- Carries a small motor in a gear housing and sets the distance from its pinion to the next gear, which must hold to within 0.1 mm.
- Positions are (across, up) from the motor's axis.
- Motor: can 40 mm across, pilot 17.5 mm, two M4 threads at (±14.5, 0).
- Two housing posts with M3 threads at (±19.4, -16.2). Their ends lie in one plane, and the screws go in from the motor's side with heads 5.5 mm across.
- The next gear turns on a fixed pin, 3.99 mm across, at (9.58, -10.21). The pin stands 1.7 mm past the posts' ends and must not touch the motor.
- Room: 22 mm round the motor's axis, 4.3 mm round each post's axis and the way to it.
- Load: 0.39 N·m from the motor, 54 N on the pinion's teeth. 20,000 a year.

Everything here lies in one plane, so a flat stamping in DC01 does it, painted against rust. All holes are pierced at one station, which holds their distances to each other.

The gear's own pin locates the bracket in a 4.05 mm hole. The post holes are 3.4 mm for M3 and leave some freedom, but any turn that remains is about that pin, and the pinion keeps its 14 mm from it. The motor's pilot sits in a 17.6 mm bore.

At 1.9 mm thick, the plate keeps the pin's end 0.2 mm off the motor's face. The body is a disc of 19 mm radius. Two ears carry the post screws 25.3 mm out, so their heads clear the can by 2.5 mm. The narrowest edge beside a hole is 2.1 mm, more than the plate's thickness, so it pierces cleanly.

The part in CadQuery (millimetres):

```python
"""Motor bracket."""

import math
import cadquery as cq

MOTOR_Z = 42  # motor axis above that of the 66-tooth gear, from which POSTS and IDLER are counted
CLEARANCE = {2: 2.2, 3: 3.4, 4: 4.5, 5: 5.5}  # holes for metric screws
PIN_D = 4
POSTS = [(-19.4, 25.8), (19.4, 25.8)]  # carry the motor bracket
MODULE = 0.8
GEAR_TEETH = 66
IDLER_TEETH = 17
PINION_TEETH = 18
GEAR_CENTRES, PINION_CENTRES = MODULE * (GEAR_TEETH + IDLER_TEETH) / 2, MODULE * (PINION_TEETH + IDLER_TEETH) / 2
IDLER_Z = (GEAR_CENTRES**2 - PINION_CENTRES**2 + MOTOR_Z**2) / (2 * MOTOR_Z)
IDLER = (math.sqrt(GEAR_CENTRES**2 - IDLER_Z**2), IDLER_Z)
MOTOR_PILOT_D = 17.5
MOTOR_HOLES = 29
BRACKET_T, BRACKET_R, BRACKET_EAR_R, BRACKET_BORE, BRACKET_PIN_D = 1.9, 19, 3.8, MOTOR_PILOT_D + 0.1, PIN_D + 0.05
BRACKET_HOLES, BRACKET_PIN = [(y, z - MOTOR_Z) for y, z in POSTS], (IDLER[0], IDLER_Z - MOTOR_Z)
MOTOR_SCREWS = [(-MOTOR_HOLES / 2, 0), (MOTOR_HOLES / 2, 0)]


def belt(*circles):
    """The outline of a belt laid anticlockwise round circles (u, v, radius); one of negative radius presses it in."""
    runs = []
    for (u0, v0, r0), (u1, v1, r1) in zip(circles, circles[1:] + circles[:1]):
        out = math.atan2(v1 - v0, u1 - u0) - math.acos((r0 - r1) / math.hypot(u1 - u0, v1 - v0))
        runs.append(((u0 + r0 * math.cos(out), v0 + r0 * math.sin(out)), (u1 + r1 * math.cos(out), v1 + r1 * math.sin(out))))
    outline = cq.Workplane("XY").moveTo(*runs[0][0])
    for (_, b), (c, _) in zip(runs, runs[1:] + runs[:1]):
        outline = outline.lineTo(*b).tangentArcPoint(c, relative=False)
    return outline.close()


def bracket_plate():
    plate = cq.Workplane("XY").circle(BRACKET_R).extrude(BRACKET_T)
    for u, v in BRACKET_HOLES:
        plate = plate.union(belt((u, v, BRACKET_EAR_R), (u / 2, -7, BRACKET_EAR_R + 0.3)).extrude(BRACKET_T))
    return (
        plate.edges("|Z")
        .filter(lambda e: abs(math.hypot(e.Center().x, e.Center().y) - BRACKET_R) < 0.01 and e.Center().y < -1)
        .fillet(1.5)
    )


bracket = (
    bracket_plate()
    .faces(">Z")
    .workplane(origin=(0, 0, 0))
    .hole(BRACKET_BORE)
    .pushPoints(MOTOR_SCREWS)
    .hole(CLEARANCE[4])
    .pushPoints(BRACKET_HOLES)
    .hole(CLEARANCE[3])
    .pushPoints([BRACKET_PIN])  # takes the idler's pin, which sets the pinion's centre distance
    .hole(BRACKET_PIN_D)
)

result = bracket
```
